Design the body of a 13 mm keyed drill chuck for an air drill. It carries 24 N m in both directions.

Datum: the point where the three jaws' axes meet, z towards the machine.
- Jaws: round, 7.46 mm, inclined 15°, sliding 23 mm.
- Nut: bore 31.15 mm from z = 33.2 to 51.5, except between 39.1 and 47.9, where its thread reaches in to 22.7 mm. It turns on the body and takes the jaws' thrust.
- Sleeve: bore 31.1 mm from z = 66.7 to 70.5; ahead of that 39 mm, which gives the open jaws room.
- Spindle: 3/8-24 UNF, tip at z = 59; a washer stops the body at 72.5.
- Lock: left-hand M5 × 16 screw, head 9.5 × 3.7 mm, put in from the front, to enter the spindle by 6 mm.
- Key: 6 mm pilot at z = 27.5, between the jaws.

Bits have shanks up to 13 mm. Make 6,000 a year.

Jaws, nut and lock screw all compete for the middle of this part. The body is 31 mm across, a running fit in the nut, with a groove from z = 39 to 48 and 22 mm at its root, where the nut's thread reaches the jaws.

The 13.5 mm shank bore stops at z = 39, just where the groove begins. Behind it only 9.8 mm is opened, for the screw's head, which seats at z = 49. So the weak section keeps some metal: even the ring inside the jaw bores, 13.1 over 9.8 mm, would carry 24 N m alone at about 80 MPa. C45 is enough.

It is turned from bar. The 7.5 mm jaw bores run straight out through the side, so drill and reamer pass right through in a jig. Three key holes, 5.5 mm deep with countersunk mouths, sit between them and stop short of the shank bore. A thin chrome layer protects the outside, with the fits masked.

The model, in CadQuery:

```python
"""Chuck body."""

import cadquery as cq

JAW_ANGLE = 15
JAW_BORE = 7.5
BODY_D, BODY_BORE, BODY_NOSE_Z, BODY_FLOOR_Z, BODY_BACK_Z = 31, 13.5, 13, 49, 72.5
GROOVE_D, GROOVE_Z = 22, (39, 48)
KEY_D, KEY_Z, KEY_DEPTH, KEY_MOUTH = 6, 27.5, 5.5, 7.5  # for the standard key with a 6 mm pilot; the key is an accessory
SLEEVE_Z = (38.5, 70.5)
SPINDLE_THREAD = 9.525
LOCK_D = 5

# (diameter, z) along the outside and the inside
SHOULDER_Z = 19
BODY = [(18.5, BODY_NOSE_Z), (BODY_D, SHOULDER_Z), (BODY_D, GROOVE_Z[0]), (GROOVE_D, GROOVE_Z[0]), (GROOVE_D, GROOVE_Z[1]), (BODY_D, GROOVE_Z[1]),
        (BODY_D, SLEEVE_Z[1] - 0.5), (21, SLEEVE_Z[1] - 0.5), (21, BODY_BACK_Z)]
TAPPED_Z, BODY_STEP_Z, HEAD_ROOM = 57, 39, 9.8
BODY_INSIDE = [(BODY_BORE, BODY_NOSE_Z), (BODY_BORE, BODY_STEP_Z), (HEAD_ROOM, BODY_STEP_Z), (HEAD_ROOM, BODY_FLOOR_Z), (LOCK_D + 0.5, BODY_FLOOR_Z),
               (LOCK_D + 0.5, TAPPED_Z - 3), (8.5, TAPPED_Z - 2), (8.5, TAPPED_Z), (SPINDLE_THREAD, TAPPED_Z), (SPINDLE_THREAD, BODY_BACK_Z)]


def rim(z):
    """Picks the edge at the body's full diameter at height z."""
    return lambda e: abs(e.Center().z - z) < 0.01 and abs(e.radius() - BODY_D / 2) < 0.01


body = (
    cq.Workplane("XZ")
    .polyline([(d / 2, z) for d, z in BODY + BODY_INSIDE[::-1]])
    .close()
    .revolve(360, (0, 0, 0), (0, 1, 0))
)
body = body.faces("<Z").edges(cq.selectors.RadiusNthSelector(-1)).fillet(1)
body = body.edges("%CIRCLE").filter(rim(SHOULDER_Z)).fillet(2)
body = body.edges("%CIRCLE").filter(rim(SLEEVE_Z[1] - 0.5)).chamfer(0.3)
body = body.faces(">Z").edges(cq.selectors.RadiusNthSelector(-1)).chamfer(0.5)

jaw_bore = (
    cq.Workplane("XY")
    .circle(JAW_BORE / 2)
    .extrude(BODY_BACK_Z + 5)
    .rotate((0, 0, 0), (0, 1, 0), JAW_ANGLE)
)

# drilled key hole with its conical tip and countersunk mouth
key_hole = (
    cq.Workplane("XZ", origin=(BODY_D / 2, 0, KEY_Z))
    .polyline([
        (-KEY_DEPTH - 0.3 * KEY_D, 0),
        (-KEY_DEPTH, KEY_D / 2),
        ((KEY_D - KEY_MOUTH) / 2, KEY_D / 2),
        (0, KEY_MOUTH / 2),
        (0, 0),
    ])
    .close()
    .revolve(360, (0, 0, 0), (1, 0, 0))
)

for angle in (0, 120, 240):
    body = body.cut(jaw_bore.rotate((0, 0, 0), (0, 0, 1), angle))
for angle in (60, 180, 300):
    body = body.cut(key_hole.rotate((0, 0, 0), (0, 0, 1), angle))

result = body
```
